A tool plug on a prosthetic wrist is pulled home and held by two of these, thumbed shut by a wearer with one hand, so 80 are needed a year. Each turns on a 4.95 mm pin, 27.5 mm off the plug's axis and 44 mm from the housing's rear, between cheeks 10.5 mm apart; it must reach a groove at 41 mm in the 39.7 mm plug, with 60 degree flanks and a bottom of 13 mm radius that lies 10.8 mm off the axis, draw the plug 2.1 mm back against 74 N, and bear 170 N square to the flank when the tool is pulled. Open, about 100 degrees round, it must clear the 40 mm bore and stay put by the drag of a 6 × 2.5 mm O-ring on one cheek; shut, it rests on the housing at 35 mm radius, often wet and gritty.

The lever is its own cam: a 13 mm radius, centred 4.5 mm from the pivot, swings into the groove and pushes on its rear flank. Shut, it stands 12 degrees past centre against the housing, so a pull on the tool closes it harder.

Acetal slides dry on the metal flank and on the pin, which keeps the thumb's effort down. All the shape lies in one plane, so it is milled flat from plate, 10 mm thick, with 0.25 mm a side between the cheeks.

The handle runs back 43 mm from the pivot and ends in a foot that rises to 52 mm off the axis, for a thumb to catch. The cam's front is cut away so that it leaves the bore when open. A seat 10.9 mm wide and 1.6 mm deep holds the O-ring by its outside, clear of the pin, and squeezes it 0.4 mm.

The model, in CadQuery:

```python
"""Latch lever, drawn shut about its pivot: X runs toward the tool, Y outward from the plug's axis, Z across the lever to the O-ring's side."""

import math
import cadquery as cq

COUPLING_D = 70
CHEEK_Z = 35
SLOT_PLAY = 0.25
PIVOT_R, PIVOT_Z, PIVOT_D = 27.5, 44, 5
LEVER_T, LEVER_BACK_R, LEVER_TAIL_Z, LEVER_ROUND = 10, 41.5, 0.7, 2.1
FOOT_R, FOOT_ROOT_L, FOOT_TIP_L = 52, 13, 9
LEVER_NOSE = [(6, 7), (CHEEK_Z - PIVOT_Z, LEVER_BACK_R - PIVOT_R)]  # this face stops the open lever
LEVER_THROAT, CAM_ARC = -19, (-25, -90, 165)  # the cam's front is cut back, so that it clears the bore when open
CAM_R, CAM_THROW = 13, 4.5
FLANK = 60
PAST_CENTRE = 12
CAM_X = -CAM_THROW * math.sin(math.radians(FLANK - PAST_CENTRE))
CAM_Y = -CAM_THROW * math.cos(math.radians(FLANK - PAST_CENTRE))
RING_BORE, RING_CORD, RING_SQUEEZE = 6, 2.5, 0.4  # an O-ring in the lever's side presses on the cheek
RING_SEAT_D = RING_BORE + 2 * RING_CORD - 0.1  # the seat grips the ring's outside and holds it clear of the pin
RING_SEAT_L = RING_CORD - RING_SQUEEZE - 2 * SLOT_PLAY


def lever_outline():
    back, heel, foot, tail = LEVER_BACK_R - PIVOT_R, COUPLING_D / 2 - PIVOT_R, FOOT_R - PIVOT_R, LEVER_TAIL_Z - PIVOT_Z
    front, bottom, rear = (
        (CAM_X + CAM_R * math.cos(math.radians(a)), CAM_Y + CAM_R * math.sin(math.radians(a))) for a in CAM_ARC
    )
    return (
        cq.Workplane("XY")
        .polyline([front, *LEVER_NOSE, (tail + FOOT_ROOT_L, back), (tail + FOOT_TIP_L, foot), (tail, foot), (tail, heel), (LEVER_THROAT, heel), rear])
        .threePointArc(bottom, front)
        .close()
    )


lever = (
    lever_outline()
    .extrude(LEVER_T)
    .edges("|Z")
    .fillet(LEVER_ROUND)
    .faces(">Z")
    .workplane(origin=(0, 0, 0))
    .cboreHole(PIVOT_D, RING_SEAT_D, RING_SEAT_L)
)

result = lever
```
